**Job:** the middle piece of a walking robot's ankle. It lets the foot pitch against the shank and roll against itself, with both axes crossing in one point, the datum.

- Pitch axis (x): two 8 mm pins, 12 long, sit fast in this part from x ±5.8 outward and turn in the shank's fork. The fork's bush flanges leave 25.0 between them.
- Roll axis (y): an 8 mm pin, fixed in the foot, runs right through. It turns in two flanged plain bushes that this part holds: 10 mm outside, barrel 4.5 long, flange 1 thick. The foot's lugs are 24 apart.
- Free space: 19 below the datum, 25 above.
- Motion: pitch -50° to 20°, roll ±20°.
- Load: about 2.1 kN along the leg at peak.
- The pitch pins must come out for repair.
- 2,000 a year.

Two bores cross in the middle of a very small block, so little metal is left: 3 mm above and below the 10 mm bore. With 2.1 kN on it and pins pressed in, I choose 42CrMo4 steel, milled in three set-ups and blackened.

The block is 24.8 x 21.8 x 16. Along x it leaves 0.1 mm a side to the fork's bush flanges; along y the flanges of its own bushes leave 0.1 mm a side to the foot's lugs. That is enough to turn freely without rattling.

Along y, one through bore of 10 mm takes both bushes in line. Along x, the bore is 0.02 under 8 mm and grips each pin over 6.6 mm. At 1,050 N a side, that seat carries 1,050 / (8 x 6.6) = 20 MPa on average. But the fork bears on the pin from x 12.5 to 17.8, so the load acts 6.05 mm outside the seat's middle, and its bending adds 6 x 1,050 x 6.05 / (8 x 6.6²) = 109 MPa at the seat's mouth. That makes about 130 MPa there, still far below the steel's yield. This bore also runs right through, so once the roll pin is out, one pitch pin can drive the other out.

Its long edges have a 2 mm radius.

CAD program (FreeCAD, mm):

```python
"""Ankle cross."""

import FreeCAD as App
import Part
from FreeCAD import Vector

PRESS = 0.02
X, Y = Vector(1, 0, 0), Vector(0, 1, 0)

PIN_D = 8
BUSH_D = 10
CROSS = (12.4, 10.9, 8)  # half sizes

x, y, z = CROSS
cross = Part.makeBox(2 * x, 2 * y, 2 * z, Vector(-x, -y, -z))
cross = cross.makeFillet(2, [e for e in cross.Edges if abs(e.CenterOfMass.x) < 1e-6])
cross = cross.cut(Part.makeCylinder(BUSH_D / 2, 2 * y, Vector(0, -y, 0), Y))
cross = cross.cut(Part.makeCylinder((PIN_D - PRESS) / 2, 2 * x, Vector(-x, 0, 0), X))  # for the two trunnions; one drives the other out

result = cross
Part.show(result)
```
